In a compact servo the second reduction gear has to turn right over the motor's shaft, where a fixed tower stands in its way. Heights start at the gear's lower face.
- Pin: 1 mm, fixed, greased; 650 rpm.
- Tower: 6.2 mm across, 0.3 mm off the pin's axis, up to 1.05 mm; then a 3.6 mm boss up to 3.15 mm. A stop above the gear lies at 10.6 mm.
- Driven at 8.8 mm centres by 11 teeth (module 0.3, 22.5°, shift +0.4), height −0.5 to 1.7 mm; 4.36:1, 17 N.
- Drives at 8.8 mm centres 35 teeth (module 0.4, 22.5°, shift −0.15), height 7 to 10.5 mm; 3.89:1, 64 N at stall.
- Between the two, a 7.4 mm pinion on that same neighbouring axis fills heights 1.75 to 7 mm.
- Yearly need: 20,000.

The driven teeth are at the bottom, the driving teeth at the top, and the tower lies between, so the gear becomes a bell. Its 7.6 mm bore clears the tower by 0.4 mm. Its 9.6 mm outside clears the neighbouring pinion by 0.3 mm. That leaves a wall of 1 mm.

The wheel has 48 teeth on a 1.4 mm face. The pinion has 9 teeth and is 3.9 mm long, to cover the 3.5 mm face it drives. There 64 N gives 46 MPa nominal and about 150 MPa at the root, hence PPS-GF40.

A hub inside the bell reaches down to 3.25 mm, just above the boss. The bore is then 7.25 mm long on a 1 mm pin, which keeps the gear from tilting although its two loads lie far apart. The piece is moulded with the bell on the core and fed through the bore, so the teeth have no weld lines.

CAD program (CadQuery, mm):

```python
"""Second gear."""

import math
import cadquery as cq

DRAFT = 0.6
PLAY = 0.1
INSIDE_R = 0.35
BORE_PLAY = 0.05


class Teeth:
    def __init__(self, count, shift, addendum):
        self.count, self.shift, self.addendum = count, shift, addendum


class Mesh:
    def __init__(self, module, pressure_angle, centres, pinion, wheel):
        self.module, self.pressure_angle, self.centres = module, pressure_angle, centres
        self.pinion, self.wheel = pinion, wheel


MESH_3 = Mesh(0.4, 22.5, 8.8, Teeth(9, 0.15, 1.05), Teeth(35, -0.15, 0.8))
MESH_2 = Mesh(0.3, 22.5, MESH_3.centres, Teeth(11, 0.4, 0.95), Teeth(48, -0.55, 0.95))
DEDENDUM, BACKLASH, SMALL_LEAD_IN = 1.2, 0.05, 0.15
SECOND_PIN_D = 1
SECOND_BORE = SECOND_PIN_D + BORE_PLAY
GEAR_2_FACE = 1.4
BELL_D = 9.6
BELL_BORE = 7.6
BELL_H = 6.6
BELL_TOP = 1.2
GEAR_2_PINION = 3.9
BELL_HUB_D, BELL_HUB_Z = 3.2, 3.25


def turned(points):
    """A solid of revolution about Z through (radius, z) points."""
    return cq.Workplane("XZ").polyline(points).close().revolve(360, (0, 0, 0), (0, 1, 0))


def peg(d, z0, z1, draft=DRAFT, tip=0.0):
    """A round post or cored hole, d across at z0 and narrowing toward z1; tip chamfers the end."""
    way = math.copysign(1, z1 - z0)
    r0, r1 = d / 2, d / 2 - abs(z1 - z0) * math.tan(math.radians(draft))
    end = [(r1, z1 - way * tip), (r1 - tip, z1)] if tip else [(r1, z1)]
    return turned([(0, z0), (r0, z0), *end, (0, z1)])


def polar(r, angle):
    return r * math.cos(angle), r * math.sin(angle)


def tip_diameter(mesh, teeth):
    return mesh.module * (teeth.count + 2 * (teeth.addendum + teeth.shift))


def involute_gear(mesh, teeth, z):
    """The plan of a spur gear with a tooth on +X. Each root is one arc, tangent to both flanks."""
    pressure, step = math.radians(mesh.pressure_angle), 2 * math.pi / teeth.count
    pitch = mesh.module * teeth.count / 2
    base, root = pitch * math.cos(pressure), pitch - mesh.module * (DEDENDUM - teeth.shift)
    at_base = (math.pi / 2 + 2 * teeth.shift * math.tan(pressure) - BACKLASH) / teeth.count + math.tan(pressure) - pressure

    def root_radius(roll):
        """The bottom of the arc that meets the flanks at this roll angle."""
        turn = step / 2 - at_base + roll
        return base * (1 / math.cos(turn) - math.tan(turn) + roll)

    foot, tip = 0.0, math.tan(math.acos(2 * base / tip_diameter(mesh, teeth)))
    while root_radius(foot) < root:
        foot += 0.001
    points = 5  # the involutes take two arcs
    rolls = [foot + (tip - foot) * n / (points - 1) for n in range(points)]
    flank = [(base * math.hypot(1, roll), at_base - roll + math.atan(roll)) for roll in rolls]
    (foot_r, foot_half), (tip_r, tip_half) = flank[0], flank[-1]
    plan = cq.Workplane("XY", origin=(0, 0, z)).moveTo(*polar(foot_r, -foot_half))
    for k in range(teeth.count):
        rising = [polar(r, k * step - half) for r, half in flank]
        falling = [polar(r, k * step + half) for r, half in reversed(flank)]
        for n in range(0, points - 1, 2):
            plan = plan.threePointArc(rising[n + 1], rising[n + 2])
        plan = plan.lineTo(*polar(tip_r, k * step + tip_half))
        for n in range(0, points - 1, 2):
            plan = plan.threePointArc(falling[n + 1], falling[n + 2])
        plan = plan.threePointArc(polar(root_radius(foot), (k + 0.5) * step), polar(foot_r, (k + 1) * step - foot_half))
    return plan.close()


def pinion_teeth(mesh, z0, z1):
    """A mesh's pinion, its teeth chamfered at z1, where they slide into mesh."""
    blank = peg(tip_diameter(mesh, mesh.pinion) + 2 * PLAY, z0, z1, draft=0, tip=SMALL_LEAD_IN + PLAY)
    return involute_gear(mesh, mesh.pinion, z0).extrude(z1 - z0).intersect(blank)


def gear_bore(d, z0, z1):
    """A gear's running bore, with a lead-in at each end."""
    r, lead_in = d / 2, SMALL_LEAD_IN
    return turned([(0, z0), (r + lead_in, z0), (r, z0 + lead_in), (r, z1 - lead_in), (r + lead_in, z1), (0, z1)])


def circles_at(z):
    """Selects the whole circles about the gear's axis at this height."""
    return cq.selectors.BoxSelector((-0.1, -0.1, z - 0.01), (0.1, 0.1, z + 0.01))


top = BELL_H + GEAR_2_PINION
ceiling = BELL_H - BELL_TOP
result = (
    involute_gear(MESH_2, MESH_2.wheel, 0)
    .extrude(GEAR_2_FACE)
    .union(peg(BELL_D, GEAR_2_FACE, BELL_H))
    .union(pinion_teeth(MESH_3, BELL_H, top))
    .cut(peg(BELL_BORE, 0, ceiling))
    .union(peg(BELL_HUB_D, ceiling, BELL_HUB_Z))
    # where a wall or boss meets a floor
    .edges(circles_at(GEAR_2_FACE) + circles_at(ceiling))
    .fillet(INSIDE_R)
    .cut(gear_bore(SECOND_BORE, BELL_HUB_Z, top))
)
```
